- Mounts a servo motor on the coupling housing of a small electric cylinder.
- Datum: the common axis and the housing's rear face, 56 mm square.
- The housing has a spigot of 39.94 mm, 3 mm long, and M4 threads at (±22.5, ±11), 10 mm deep. Heads of its own M6 screws lie sunk at (±21, ±21), so nothing can be threaded there.
- The motor has a pilot of 40 mm, 2.5 mm long, and four clearance holes for M4 on a 63 mm circle, at 45 degrees. Its ears are 6 mm thick, and its screws are 16 mm long, put in from the motor's side.
- For the coupling, the motor's face must lie 11 to 13 mm behind the datum.
- Peak torque 2.85 N m; motor mass 1.07 kg.
- Room: 65 mm square.
- 400 a year.

The motor's holes fall at (±22.3, ±22.3), right over the housing's M6 heads. The housing cannot take the motor's screws there, so this flange moves the joint to a second pattern.

It is 12 mm thick, in the middle of the range that the coupling allows. The motor's 16 mm screws then reach 10 mm into M4 through-threads and stay clear of the housing.

One 40 mm bore runs right through. The housing's spigot enters from one side and the motor's pilot from the other, so a single cut centres both. Together they fill 5.5 of the 12 mm.

The four screws to the housing are sunk in 4.5 mm counterbores, so the motor's face lies flat over them. The outline is 56 mm square, flush with the housing. It is milled from 6061-T6 plate and anodised.

CAD program (OpenSCAD, mm):

```openscad
// Adapter flange.

$fn = 96;

CLEARANCE = 4.5;  // M4
COUNTERBORE = 7.5;
EDGE = 0.5;  // broken edges and lead-ins

// Frame 56
width = 56;
corner = 5;
motor_circle = 63;
motor_screw = 4;
motor_pilot = 40;

FLANGE_THICKNESS = 12;
FLANGE_SCREW = 4;
FLANGE_SCREWS = grid(45, 22);
FLANGE_SCREW_SUNK = FLANGE_SCREW + EDGE;

eps = 0.01;

function grid(across, up) = [
    [-across / 2, -up / 2], [across / 2, -up / 2],
    [across / 2, up / 2], [-across / 2, up / 2]
];

module rounded_square(width, corner) {
    offset(r = corner)
        square(width - 2 * corner, center = true);
}

module body() {
    hull() {
        linear_extrude(FLANGE_THICKNESS)
            rounded_square(width - 2 * EDGE, corner - EDGE);
        translate([0, 0, EDGE])
            linear_extrude(FLANGE_THICKNESS - 2 * EDGE)
                rounded_square(width, corner);
    }
}

module pilot_bore() {
    r = motor_pilot / 2;
    rotate_extrude()
        polygon([
            [0, -eps],
            [r + EDGE + eps, -eps],
            [r, EDGE],
            [r, FLANGE_THICKNESS - EDGE],
            [r + EDGE + eps, FLANGE_THICKNESS + eps],
            [0, FLANGE_THICKNESS + eps]
        ]);
}

module hole(d) {
    translate([0, 0, -eps])
        cylinder(d = d, h = FLANGE_THICKNESS + 2 * eps);
}

module counterbored_hole() {
    hole(CLEARANCE);
    translate([0, 0, FLANGE_THICKNESS - FLANGE_SCREW_SUNK])
        cylinder(d = COUNTERBORE, h = FLANGE_SCREW_SUNK + eps);
}

difference() {
    body();
    pilot_bore();  // one bore centres housing and motor
    for (p = FLANGE_SCREWS)
        translate(p) counterbored_hole();
    for (a = [45, 135, 225, 315])
        rotate(a) translate([motor_circle / 2, 0]) hole(motor_screw);
}
```
